Please design the forked body that rolls on the end of a robot's forearm and carries its bending wrist. The origin is the wrist centre, x toward the tool, y along the bend axis.

- Behind: a reducer output at x = −346, 124 mm spigot, twelve M10 screws at radius 50, two 8 mm dowels at radius 53; a 62 × 16 mm bearing ahead of that face.
- Bend reducer: flange face at y = −74, 152 mm body, 192 mm flange, twelve M8 and two 8 mm dowels at radius 86.5.
- Opposite: an 80 mm trunnion on the bend axis, its flange at y = 88.
- Two 80 mm bearing cartridges on an axis at x = −270, flanges at y = −106 and 88. Mitre gears between them run in oil; belts run dry outside, under covers.
- Four M6 at radius 47.5 hold each cartridge and the trunnion, and twelve M5 each cover. An M8 screw at x = −119 holds each belt's tension roller, at z = 14 on the −y side and z = −14 on the other.
- Two holders for zeroing gauges take two M5 screws each: a flat one on top of the neck, at x = −318 and −305, z = 119, and an angle on the front of the −y cheek, at x = 114, y = −98, z = ±8.
- The swinging housing is 104 mm wide, and its 196 mm nose swings ±125°. At ±126° it meets two 24 kN crush buffers, 25 mm long with 12 mm of stroke, 148 mm out along the nose.

Each drive peaks at 2 kN m; the payload bends the rear joint with 0.85 kN m. Mass is critical. Volume: 400.

Mass at the end of a long arm and a deeply hollowed shape both point to cast A356. It is sand-cast on its side, with cores for the gap and for the gear room in the neck.

The gap is 112 mm, which leaves the housing 4 mm on each side. The cheeks are rounded to 112 mm about the bend axis and 74 mm about the gears, with a waist between them that the nose swings into. Their inner edges are hollowed as far as ±132°, so that the nose can crush a buffer without touching the casting.

Both outer faces are flat, so each is milled in one set-up with its seats for cartridge and reducer or trunnion. This keeps the belt's two axes parallel.

At 2 kN m each rear screw must transmit 2000 / 0.05 / 12 = 3.3 kN. The M10 threads are 24.5 mm deep, because aluminium is soft, and dowels share the torque. Bosses keep these threads blind, so that oil cannot leak along them.

The part in FreeCAD (millimetres):

```python
"""Wrist fork."""

import math

import FreeCAD as App
import Part
from FreeCAD import Vector

A5_LIMITS = (-125, 125)
FLANGE_X = 230
PITCH = {5: 0.8, 6: 1, 8: 1.25, 10: 1.5}
STOCK = 4
LEAD_IN = 0.8
TIGHT = 0.012
CENTRE = [(0, 0)]
TOP = 0.2  # the cutters start this far above their face


def plane(origin, x_dir, z_dir):
    return App.Placement(origin, App.Rotation(x_dir, z_dir.cross(x_dir), z_dir, "ZXY"))


def at_x(x, way=1, y=0, z=0):
    """A plane square to X that faces `way`; its first axis is Y."""
    return plane(Vector(x, y, z), Vector(0, 1, 0), Vector(way, 0, 0))


def at_y(y, way=1, x=0, z=0):
    """A plane square to Y that faces `way`; its first axis is X."""
    return plane(Vector(x, y, z), Vector(1, 0, 0), Vector(0, way, 0))


def at_z(z, way=1, x=0, y=0):
    """A plane square to Z that faces `way`; its first axis is X."""
    return plane(Vector(x, y, z), Vector(1, 0, 0), Vector(0, 0, way))


def shift(x, y, z=0):
    return App.Placement(Vector(x, y, z), App.Rotation())


def polar(r, angle, about=(0, 0)):
    return about[0] + r * math.cos(math.radians(angle)), about[1] + r * math.sin(math.radians(angle))


def ring(r, count, start=0):
    return [polar(r, start + 360 * k / count) for k in range(count)]


def rod(plane, d, z0, z1, d1=None):
    """A cylinder, or a cone that ends at d1, along the plane's normal."""
    if d1 is None:
        shape = Part.makeCylinder(d / 2, z1 - z0)
    else:
        shape = Part.makeCone(d / 2, d1 / 2, z1 - z0)
    return shape.transformed((plane * shift(0, 0, z0)).toMatrix())


def spun(profile):
    """An (r, z) outline revolved about Z."""
    points = [Vector(r, 0, z) for r, z in profile]
    face = Part.Face(Part.makePolygon(points + points[:1]))
    return face.revolve(Vector(0, 0, 0), Vector(0, 0, 1), 360)


def rounded_rectangle(w, h, r, z=0):
    centres = [(i * (w / 2 - r), j * (h / 2 - r)) for i, j in ((1, 1), (-1, 1), (-1, -1), (1, -1))]
    arcs = [[Vector(*polar(r, 90 * k + a, centre), z) for a in (0, 45, 90)] for k, centre in enumerate(centres)]
    edges = []
    for a, b in zip(arcs, arcs[1:] + arcs[:1]):
        edges += [Part.Arc(*a).toShape(), Part.makeLine(a[2], b[0])]
    return Part.Wire(edges)


def pad(plane, w, h, r, z0, z1, draft=2):
    """A rounded rectangle that is w x h at z1 and widens toward z0 by the draft."""
    grow = abs(z1 - z0) * math.tan(math.radians(draft))
    wires = [rounded_rectangle(w + 2 * g, h + 2 * g, r + g, z) for g, z in ((grow, z0), (0, z1))]
    return Part.makeLoft(wires, True, True).transformed(plane.toMatrix())


def faced(plane, d):
    """A round face on the plane."""
    return [rod(plane, d, 0, STOCK + 1 + TOP)]


def flat(plane, w, h, above, corner=12):
    """A face or slot, w x h with round corners, whose floor is the plane."""
    tool = Part.Face(rounded_rectangle(w, h, corner)).extrude(Vector(0, 0, above + TOP))
    return [tool.transformed(plane.toMatrix())]


def bored(plane, d, depth):
    """A seat, H7, with its lead-in."""
    r = d / 2
    tool = spun([(0, TOP), (r + LEAD_IN + TOP, TOP), (r, -LEAD_IN), (r, -depth), (0, -depth)])
    return [tool.transformed(plane.toMatrix())]


def pocket(plane, d, depth):
    return [rod(plane, d, -depth, TOP)]


def drilled(plane, spots, d, depth, wall=None):
    """Holes with a drill's point; `wall` is the outline of a wider part above."""
    tip = depth + d / 2 / math.tan(math.radians(70))
    tool = spun([(0, TOP), *(wall or [(d / 2, TOP)]), (d / 2, -depth), (0, -tip)])
    return [tool.transformed((plane * shift(*spot)).toMatrix()) for spot in spots]


def reamed(plane, spots, d, depth):
    pilot = d - 0.15
    return drilled(plane, spots, pilot, depth + 1, [(d / 2, TOP), (d / 2, -depth), (pilot / 2, -depth)])


def tapped(plane, spots, m, depth, pitch=0):
    pitch = pitch or PITCH[m]
    pilot = round(m - pitch + 0.01, 1)
    return drilled(plane, spots, pilot, depth + 2 * pitch, [(m / 2, TOP), (m / 2, -depth), (pilot / 2, -depth)])


def spline(points, start, end):
    """A cubic spline through the points, one unit of parameter apart, with the given end derivatives."""
    n = len(points) - 1
    factors, sums = [0], [start]
    for k in range(1, n):
        factors.append(1 / (4 - factors[-1]))
        sums.append(((points[k + 1] - points[k - 1]) * 3 - sums[-1]) * factors[-1])
    slopes = [end]
    for k in reversed(range(n)):
        slopes = [sums[k] - slopes[0] * factors[k]] + slopes
    poles = [points[0], points[0] + start / 3]
    for k in range(1, n):
        poles.append((points[k] + slopes[k] / 3) * 2 - (points[k + 1] - slopes[k + 1] / 3))
    poles += [points[n] - end / 3, points[n]]
    curve = Part.BSplineCurve()
    curve.buildFromPolesMultsKnots(poles, [4] + [1] * (n - 1) + [4], [float(k) for k in range(n + 1)], False, 3)
    return curve.toShape()


def section(x, z0, z1, half, n):
    """The outline across X: z0 to z1 along the parting, `half` to each side of it, with draft. n: 2 an ellipse, 6 nearly square."""
    z, wide, edges = (z0 + z1) / 2, (z1 - z0) / 2, []
    for high in (half, -half):
        lean = 0.035 * half * min(n - 2, 1)
        turns = [k * math.pi / 400 for k in range(401)]
        rise = [math.sin(t) ** (2 / n) if 0 < k < 400 else 0 for k, t in enumerate(turns)]
        fine = [Vector(x, -high * r, z + (wide - lean * r) * math.copysign(abs(math.cos(t)) ** (2 / n), math.cos(t))) for t, r in zip(turns, rise)]
        run = [0]
        for a, b in zip(fine, fine[1:]):
            run.append(run[-1] + (b - a).Length)
        points = [fine[0]]
        for k in range(1, 12):
            s = run[-1] * k / 12
            i = max(j for j in range(400) if run[j] <= s)
            points.append(fine[i] + (fine[i + 1] - fine[i]) * ((s - run[i]) / (run[i + 1] - run[i])))
        points.append(fine[-1])
        ways = [Vector(0, -way * high, -lean).normalize() * (run[-1] / 12) for way in (1, -1)]
        edges.append(spline(points, *ways))
    return Part.Wire(edges)


def even(rows, count):
    """Rows at even steps, on curves that pass through the given ones and never overshoot them."""
    steps = [b[0] - a[0] for a, b in zip(rows, rows[1:])]
    rates = [[(v - u) / h for u, v in zip(a, b)] for a, b, h in zip(rows, rows[1:], steps)]
    slopes = [rates[0], *([2 * p * q / (p + q) if p * q > 0 else 0 for p, q in zip(a, b)] for a, b in zip(rates, rates[1:])), rates[-1]]
    out = []
    for i in range(count):
        s, k = i * sum(steps) / (count - 1), 0
        while k < len(steps) - 1 and s > steps[k]:
            s, k = s - steps[k], k + 1
        t, h = s / steps[k], steps[k]
        out.append([(1 + 2 * t) * (1 - t) ** 2 * a + t * (1 - t) ** 2 * h * p + t * t * (3 - 2 * t) * b + t * t * (t - 1) * h * q
                    for a, b, p, q in zip(rows[k], rows[k + 1], slopes[k], slopes[k + 1])])
    return out


def body(rows):
    """A smooth solid along X through rows (x, z0, z1, half, n)."""
    return Part.makeLoft([section(*row) for row in even(rows, 16)], True, False, False, 8)


def block(x0, x1, y0, y1, z0, z1):
    return Part.makeBox(x1 - x0, y1 - y0, z1 - z0, Vector(x0, y0, z0))


CYCLO_CARRIER, CYCLO_BODY, CYCLO_FLANGE, CYCLO_FLANGE_Z = 124, 152, 192, (26, 42)
CASE_HOLES = ring(86.5, 12, 15)
THROUGH = [polar(50, side * a) for side in (1, -1) for a in range(30, 151, 24)]
CASE_DOWELS, OUTPUT_DOWELS = ring(86.5, 2), ring(53, 2)
WRIST_DOWEL, CARRIER_THREAD = (8, 20), 24.5  # the reducers' screws go 2.2 diameters or more into the wrist's aluminium
PLUG_M, PLUG_PITCH = 16, 1.5  # oil plugs DIN 908 and DIN 906
GAUGE_GAP = 22
OVERRUN = 1
WRIST_BUFFER_LENGTH, WRIST_BUFFER_M, WRIST_BUFFER_STUD = 25, 6, 8


def dowel_seats(plane, spots):
    return reamed(plane, spots, WRIST_DOWEL[0], WRIST_DOWEL[1] / 2 + 1)


NECK_R = 107
FORK_REAR = -350
A4_FACE = -346
A4_GAUGE_X = -372
APEX_X = -270
GAP_X = -190
CHEEK_IN = 56
CHEEK_R = 112
CHEEK_END_R = 74
WAIST_R = 200
WAIST_ANGLE = math.degrees(math.acos((APEX_X ** 2 + (CHEEK_R + WAIST_R) ** 2 - (CHEEK_END_R + WAIST_R) ** 2) / (2 * APEX_X * (CHEEK_R + WAIST_R))))
WAIST = polar(CHEEK_R + WAIST_R, WAIST_ANGLE)
A5_SIDE, A6_SIDE, A5_FACE = -106, 88, -48
CARTRIDGE_D = 80
CARTRIDGE_L = 46
CARTRIDGE_SCREWS = ring(47.5, 4)
COVER_SCREWS = [(x, side * z) for side in (1, -1) for x, z in (*(polar(CHEEK_R - 7, a) for a in (23, 69, 115)), polar(WAIST_R + 7, -84, WAIST), *(polar(CHEEK_END_R - 7, a, (APEX_X, 0)) for a in (75, 145)))]
IDLER = (155, 14)
IDLER_THROW = 4
FORK_PORT, PORT_CAP_D = at_z(-107, -1, APEX_X - 30), 52
HOLDER_HEIGHT = 10
HOLDER_SCREWS = [(54, 0), (67, 0)]
ANGLE_X = 114
ANGLE_SCREWS = [(22, -8), (22, 8)]
A4_HOLDER = at_z(NECK_R + GAUGE_GAP - HOLDER_HEIGHT, 1, A4_GAUGE_X)
A6_FACE = FLANGE_X - 26
NOSE_X = A6_FACE - CYCLO_FLANGE_Z[1]
NOSE_R = 98
A5_HOLDER = at_x(ANGLE_X, 1, -NOSE_R - GAUGE_GAP)
NOSE = [(0, 112), (46, 112), (82, 128), (NOSE_R, 140), (NOSE_R, NOSE_X + STOCK), (0, NOSE_X + STOCK)]
A5_STOP_X, A5_SEAT_D, A5_FREE = 148, 30, 132


def about_y(angle):
    return App.Placement(Vector(0, 0, 0), App.Rotation(Vector(0, 1, 0), angle))


A5_BUFFERS = [about_y(limit + side * OVERRUN) * at_z(-side * (NOSE_R + WRIST_BUFFER_LENGTH), side, A5_STOP_X) for limit, side in zip(A5_LIMITS, (-1, 1))]


def holder_pad(plane):
    return pad(plane * shift(sum(x for x, _ in HOLDER_SCREWS) / 2, 0), 25, 20, 4, -22, 0, 3)


def cheek(y, inset=0):
    """The outline of a cheek: arcs about the A5 axis and about the bevel gears, and a waist that the nose swings into."""
    a = math.degrees(math.atan2(WAIST[1], WAIST[0] - APEX_X))
    front = [polar(CHEEK_R - inset, b) for b in (-WAIST_ANGLE, 0, WAIST_ANGLE)]
    rear = [polar(CHEEK_END_R - inset, b, (APEX_X, 0)) for b in (a, 180, -a)]
    waist_z = WAIST[1] - WAIST_R - inset
    upper = [front[2], (WAIST[0], waist_z), rear[0]]
    lower = [rear[2], (WAIST[0], -waist_z), front[0]]
    return Part.Wire([Part.Arc(*(Vector(x, y, z) for x, z in arc)).toShape() for arc in (front, upper, rear, lower)])


def cheek_cuts(y, way):
    return [flat(at_y(y, way, -120), 480, 240, 26),
            bored(at_y(y, way, APEX_X), CARTRIDGE_D, CARTRIDGE_L + 12),  # cartridge seat
            tapped(at_y(y, way, APEX_X), CARTRIDGE_SCREWS, 6, 14),
            tapped(at_y(y, way, APEX_X - IDLER_THROW), [IDLER], 8, 17),  # tensioner
            tapped(at_y(y, way), COVER_SCREWS, 5, 11)]


CASE_PLANE = at_y(A5_FACE - CYCLO_FLANGE_Z[0], -1)
FORK_CUTS = [
    *cheek_cuts(A5_SIDE, -1),
    pocket(at_y(A5_SIDE, -1), CYCLO_FLANGE + 3, A5_FACE - CYCLO_FLANGE_Z[0] - A5_SIDE),  # reducer room
    bored(CASE_PLANE, CYCLO_BODY, 20),  # reducer seat
    tapped(CASE_PLANE, CASE_HOLES, 8, 21), dowel_seats(CASE_PLANE, CASE_DOWELS),
    *cheek_cuts(A6_SIDE, 1),
    bored(at_y(A6_SIDE), CARTRIDGE_D, A6_SIDE - CHEEK_IN + 2),  # trunnion seat
    tapped(at_y(A6_SIDE), CARTRIDGE_SCREWS, 6, 14),  # trunnion screws
    faced(at_x(FORK_REAR, -1), 240),  # rear face
    bored(at_x(FORK_REAR, -1), CYCLO_CARRIER, A4_FACE - FORK_REAR),  # carrier seat
    bored(at_x(A4_FACE, -1), 62 - TIGHT, 16),  # bearing seat
    pocket(at_x(A4_FACE, -1), 67, 1.6),  # face seal
    pocket(at_x(A4_FACE + 16, -1), 54, 14),  # shaft way
    tapped(at_x(A4_FACE, -1), THROUGH, 10, CARRIER_THREAD), dowel_seats(at_x(A4_FACE, -1), OUTPUT_DOWELS),
    *(tapped(seat, CENTRE, WRIST_BUFFER_M, WRIST_BUFFER_STUD + 2.5) for seat in A5_BUFFERS),
    flat(at_y(A5_SIDE + 20, -1, ANGLE_X + 15), 30, 64, 25),  # A5 holder face
    tapped(A4_HOLDER, HOLDER_SCREWS, 5, 12), tapped(A5_HOLDER, ANGLE_SCREWS, 5, 12),
    drilled(FORK_PORT, CENTRE, 10, 40), tapped(FORK_PORT, CENTRE, PLUG_M, 15, PLUG_PITCH)]  # taper plug


def fork_skin():
    # rows give z along the parting, y across it
    skin = body([(FORK_REAR - STOCK, -107, 107, 107, 2), (-310, -105, 105, 107, 2.1), (-255, -93, 93, 107, 2.4), (-210, -70, 70, 105, 3), (-170, -48, 48, 100, 3.5)])
    skin = skin.fuse(Part.makeLoft([cheek(A5_SIDE - STOCK), cheek(0, -2.2), cheek(A6_SIDE + STOCK)], True, True))
    skin = skin.cut(block(-400, 200, A6_SIDE + STOCK, 200, -200, 200))
    skin = skin.fuse([rod(FORK_PORT, PORT_CAP_D + 16, -14, 0, PORT_CAP_D + 1),
                      holder_pad(A4_HOLDER),
                      pad(at_y(0, -1, ANGLE_X - 4), 12, 32, 2, CHEEK_IN - 4, -A5_SIDE + 2, 1.5)])
    return skin.removeSplitter()


def gear_room():
    outline = [(-50, -78), (10, -66), (66, -44), (66, 44), (10, 66), (-50, 78)]
    points = [Vector(APEX_X + x, -64, z) for x, z in outline]
    prism = Part.Face(Part.makePolygon(points + points[:1])).extrude(Vector(0, 110, 0))
    return prism.makeFillet(24, [e for e in prism.Edges if e.BoundBox.YLength > 100])


def fork_room():
    """The gap between the cheeks, and the bevel gears' room in the neck."""
    swing = block(GAP_X, 0, -CHEEK_IN - 16, CHEEK_IN + 16, -CHEEK_R, CHEEK_R)
    noses = [spun(NOSE).transformed((about_y(side * A5_FREE) * at_x(0)).toMatrix()).common(swing) for side in (1, -1)]
    room = noses[0].fuse(noses[1])
    room = room.fuse(pad(at_z(0, 1, GAP_X + 200), 400, 2 * CHEEK_IN, 22, -150, 150, 0)).removeSplitter()
    room = room.cut([rod(seat, A5_SEAT_D + 6, -22, 0, A5_SEAT_D) for seat in A5_BUFFERS])  # the buffers' seats
    room = room.fuse([rod(seat, A5_SEAT_D + 14, 0, WRIST_BUFFER_LENGTH, A5_SEAT_D + 30) for seat in A5_BUFFERS])
    room = room.fuse(block(CHEEK_R - 1, CHEEK_R + 20, -CHEEK_IN - 18, 0, -24, 24))  # the nose swings past the pad of the gauge's angle
    room = room.fuse([rod(at_y(0, -1), CYCLO_BODY - 8, 0, 114), rod(at_y(0), CARTRIDGE_D - 8, 0, 96), rod(at_y(0, 1, APEX_X), CARTRIDGE_D - 8, -114, 96)])
    room = room.fuse(gear_room()).removeSplitter()
    return room.cut([rod(at_x(A4_FACE) * shift(*spot), 20, 20, CARRIER_THREAD + 8.5) for spot in THROUGH])  # bosses keep the threads blind


fork = fork_skin().cut(fork_room())
for tools in FORK_CUTS:
    fork = fork.cut(tools)

result = fork.removeSplitter()
Part.show(result)
```
